A robot's turret must turn a little past 180° each way and then be stopped by a swinging piece that its dog pushes aside and later takes back. The piece turns on a 20 mm shoulder screw, 356 mm from the turret's axis, with 12 mm of free shoulder under a 30 mm head; fixed cheeks catch its flanks, 20 mm off its centre line, at 26° either way and support them up to 91 mm from the pivot, the dog sweeps from 214 to 250 mm from the turret's axis, and a fixed drum fills everything within 201 mm of it. The drive's peak torque of 9.8 kN m presses through the dog, a harder run-on should spoil this piece before its neighbours, and 1,000 are made a year.

The dog presses at 238 mm radius, so the force is 9800 / 0.238 = 41 kN. It acts 36 mm beyond the cheek's support and bends the neck with 1.5 kN m. A neck 40 x 25 mm yields right through at 10 000 mm³ × 225 MPa = 2.25 kN m. At peak torque only its skin reaches yield.

Mild steel is chosen on purpose. In a run-on it bends round the cheek and takes up energy, where a hardened lever would pass the blow to the casting.

The head widens to 55 mm at 124 mm from the pivot, in the dog's path, and its rounded nose lets the dog swing it back off either cheek when it comes round from the other side. The tip ends at 151 mm, 4 mm short of the drum. A 32 mm counterbore takes the screw's head and leaves 11.8 mm on the 12 mm shoulder, so the lever swings freely. It is milled from flat bar and tumbled.

The part in build123d (millimetres):

```python
"""Stop lever."""

from build123d import *

def mirrored(half):
    """An outline from its half on one side of the first axis."""
    return half + [(p[0], -p[1], *p[2:]) for p in half[::-1]]


LEVER_L = 151
LEVER_W = 40
LEVER_T = 25
LEVER_HEAD = 60
LEVER_OUTLINE = mirrored([(-LEVER_W / 2, LEVER_W / 2, 19.9), (108, LEVER_W / 2, 20), (124, LEVER_HEAD / 2, 12), (LEVER_L, 12, 16)])
PIVOT_D = 20
PIVOT_L = 30
PIVOT_SEAT = 18  # so much of the shoulder stands in the base, and keeps the blow off the thread
PIVOT_SINK = (32, LEVER_T + PIVOT_SEAT - PIVOT_L + 0.2)


def up(z):
    return Pos(0, 0, z)


def outline(corners):
    """A sketch from corners (x, y) or (x, y, radius)."""
    turn = sum(a[0] * b[1] - a[1] * b[0] for a, b in zip(corners, corners[1:] + corners[:1]))
    with BuildSketch() as sketch:
        Polygon(*[c[:2] for c in corners[::1 if turn > 0 else -1]], align=None)
        for x, y, r in (c for c in corners if len(c) == 3 and c[2]):
            fillet(sketch.vertices().sort_by_distance((x, y, 0))[0], r)
    return sketch.sketch


with BuildPart() as part:
    extrude(outline(LEVER_OUTLINE), LEVER_T)
    with Locations(up(LEVER_T)):
        CounterBoreHole(PIVOT_D / 2, PIVOT_SINK[0] / 2, PIVOT_SINK[1])

result = part.part
```
